- What it does: shapes the mouth of a talking robot. A line lifts it to the palate for an n, and it must fall back unaided.
- Datum: centreline x = 0, deck's front edge y = 0, bench z = 0.
- Mouth: floor z = 156, roof z = 192; floor 29 mm wide at the lips (y = 2), 34 mm from y = 14 back, over corners rounded at 4 mm.
- Round the tip: the lower lip's top rises from z = 160 at y = 2 to about z = 162 at y = -6; the upper teeth hang from the roof to z = 189.5, from y = 3 to 6.5.
- Root: stands on a steel plate at y = 50, top face z = 154, through a floor window of 18.1 × 5.1 mm, and is bonded to the primed plate with silicone adhesive.
- Line: knotted under a brass eyelet, 3 mm in diameter and 3 mm long with a 5 mm flange below, at y = 20, z = 178. It is drawn in by 14 mm, upwards and to the rear.
- Drag on the returning line: up to 0.03 N.
- The floor may rise until it presses this part flat against the roof; it must recover.
- Moist air at most.
- Quantity: one a year.

Being pressed flat and recovering rules out anything stiff, so this is very soft silicone, cast in a printed mould that parts at the dome's widest line.

It is a hollow dome, open below, with a wall of 1.5 mm at the sides, about 1.1 mm where the tip and the back slope, and about 2 mm round the crown. A solid one would block the closing floor. The hollow one folds down, and its weight and spring still give an estimated 0.05 N to draw the line back. That margin over 0.03 N is thin and needs a test.

The dome is about 30 mm wide and 26 mm high. Its crown at z = 182.5 leaves 9.5 mm under the roof for air when it lies at rest.

A foot of 18 × 5 × 4.5 mm reaches through the floor's window to the steel plate, so the tongue curls up from its root. A 7 mm boss thickens the wall round the eyelet, where the line pulls.

CAD program (FreeCAD, mm):

```python
"""Tongue."""

import FreeCAD as App
import Part
from FreeCAD import Vector

FOOT_H, BASE_T = 3, 2
BASE_TOP = FOOT_H + BASE_T
FRAME_H = 200
FRAME_TOP = BASE_TOP + FRAME_H
RODS, ROD_PITCH, FIRST_ROD = 8, 20, 10
ROD_Y = [FIRST_ROD + i * ROD_PITCH for i in range(RODS)]
ANCHOR_T = 3
ANCHOR_COVER = 2
TUBE_H = 56
TUBE_BOTTOM = FRAME_TOP - TUBE_H
BORE_Z = 174
TONGUE = [(156.5, 4, 54, 13), (161, 3, 52, 14), (166, -3, 46, 15), (174, -4, 35, 15.5), (180, 1, 26, 14), (182.2, 7, 19, 8), (182.5, 11, 14, 2)]
TONGUE_WALL = 1.5
TONGUE_ROOT, ROOT_W, ROOT_L, ROOT_H = ROD_Y[2], 18, 5, 4.5  # its foot stands on the steel plate, in a window of the floor
EYELET_AT = (0, 20, 178)
EYELET_D = 3
EYELET_L = 3
EYELET_BOSS = 7
GLUE_GAP = 0.1


def both_sides(half):
    """A closed outline from the points of its +x half, which start and end on the middle."""
    return half + [Vector(-p.x, p.y, p.z) for p in half[-2:0:-1]]


def smooth_ring(half):
    """A closed curve from the control points of its +x half."""
    points = both_sides(half)
    knots = [float(i) for i in range(len(points) + 1)]
    curve = Part.BSplineCurve()
    curve.buildFromPolesMultsKnots(points, [1] * len(knots), knots, True, 3)
    return Part.Wire([curve.toShape()])


def smooth_skin(rings, steps=3):
    """A solid from the first ring to the last, whose skin takes the rings between as control points."""
    mix = lambda rows, shares: [sum((p * share for p, share in zip(column, shares)), Vector()) for column in zip(*rows)]
    blend = lambda t: [w / 6 for w in ((1 - t) ** 3, 3 * t ** 3 - 6 * t * t + 4, 3 * (t + t * t - t ** 3) + 1, t ** 3)]
    padded = [mix(rings[:2], (2, -1)), *rings, mix(rings[-2:], (-1, 2))]
    between = [mix(padded[i:i + 4], blend(k / steps)) for i in range(len(rings) - 1) for k in range(steps)]
    return Part.makeLoft([smooth_ring(ring) for ring in (*between, rings[-1])], True, False, False, 8)


ANCHOR_TOP = TUBE_BOTTOM + ANCHOR_COVER + ANCHOR_T


def tongue_dome(rows, inset=0):
    """Its outside, or with an inset its hollow."""
    def level(z, tip, back, half):
        tip, back, half, length = tip + inset, back - 1.3 * inset, half - inset, back - tip
        return [Vector(x, y, z - inset * (z > BORE_Z)) for x, y in [(0, tip), (0.8 * half, tip), (half, tip + 0.14 * length), (half, back - 0.4 * length), (0.8 * half, back), (0, back)]]
    return smooth_skin([level(*row) for row in rows])


tongue = tongue_dome(TONGUE)
tongue = tongue.cut(tongue_dome(TONGUE[:-1], TONGUE_WALL))
root = Part.makeBox(ROOT_W, ROOT_L, ROOT_H, Vector(-ROOT_W / 2, TONGUE_ROOT - ROOT_L / 2, ANCHOR_TOP))
tongue = tongue.fuse(root)
tongue = tongue.fuse(Part.makeCylinder(EYELET_BOSS / 2, EYELET_L, Vector(*EYELET_AT)))
tongue = tongue.cut(Part.makeCylinder((EYELET_D + GLUE_GAP) / 2, 2 * EYELET_L, Vector(*EYELET_AT)))

result = tongue.removeSplitter()
Part.show(result)
```
